Between a robot's rotary air feed and the stem of its gripping fixture we need a joining piece 13 mm thick. Z = 0 is the feed's end.

Below, the feed has a boss of 29.96 mm, 4 mm high, and four M5 clearance holes on a 50 mm circle at 0°, 90° and so on. Screws from your side run down through it and clamp the whole stack. Above, the stem has a 29.96 mm spigot, 3 mm long, and four clearance holes for M5 on a 70 mm circle at 45°. Its foot covers the feed's screws. Both neighbours have a 4 mm pin hole at radius 25 mm and 45°.

Two air hoses rise through the middle. The feed's fixed outer ring, 96 mm wide, ends 0.6 mm below your part. Polishing dust falls from above. Load: 160 N and 21 N m. 300 a year.

Both neighbours centre on the same nominal diameter, so one 30 mm bore straight through locates them both. Their 4 and 3 mm spigots leave 6 mm between them, and the hoses pass up the middle. The ring is turned from 6061-T6.

The screws into the feed must vanish under the stem's foot. Their heads lie in counterbores 8 mm deep, leaving 5 mm of metal under them. The stem's four M5 threads go right through the 13 mm. With 21 N m over rows 49.5 mm apart, each carries about 210 N.

One reamed hole at 45° takes a diamond pin from each side. Each shank is 5 mm long, so both fit in 13 mm, and feed and stem share one angle.

The outside is 100 mm. That covers the fixed 96 mm ring and keeps falling dust off the gap below.

CAD program (CadQuery, mm):

```python
"""Tool disc. Drawn at its height on the robot: the feed's end, Z = 0 in the brief, is at z = 167 here, and the stem's foot stands on z = 180."""

import math
import cadquery as cq

CLEAR = {2.5: 2.9, 3: 3.4, 4: 4.5, 5: 5.5, 6: 6.6}  # ISO 273 medium
DOWEL = (4, 10)
DIAMOND_SEAT = DOWEL[0] - 0.02


def polar(r, angle):
    return (r * math.cos(math.radians(angle)), r * math.sin(math.radians(angle)))


def circle_of(pcd, count, start=0):
    return [polar(pcd / 2, start + 360 * k / count) for k in range(count)]


FEED_Z = (107, 167)
FEED_PILOT = 30
FEED_AT = circle_of(50, 4)
DISC_D, DISC_Z = 100, 180
STEM_AT = circle_of(70, 4, 45)
FEED_PIN_ANGLE = 45
FEED_PIN_AT = [polar(25, FEED_PIN_ANGLE)]

result = (
    cq.Workplane("XY", origin=(0, 0, FEED_Z[1]))
    .circle(DISC_D / 2)
    .circle(FEED_PILOT / 2)
    .extrude(DISC_Z - FEED_Z[1])
    .edges("%CIRCLE")
    .chamfer(0.8)
    .faces(">Z")
    .workplane(origin=(0, 0, DISC_Z))
    .pushPoints(FEED_AT)
    .cboreHole(CLEAR[5], 9.5, 8)
    .pushPoints(STEM_AT)
    .hole(5)
    .pushPoints(FEED_PIN_AT)
    .hole(DIAMOND_SEAT)
)
```
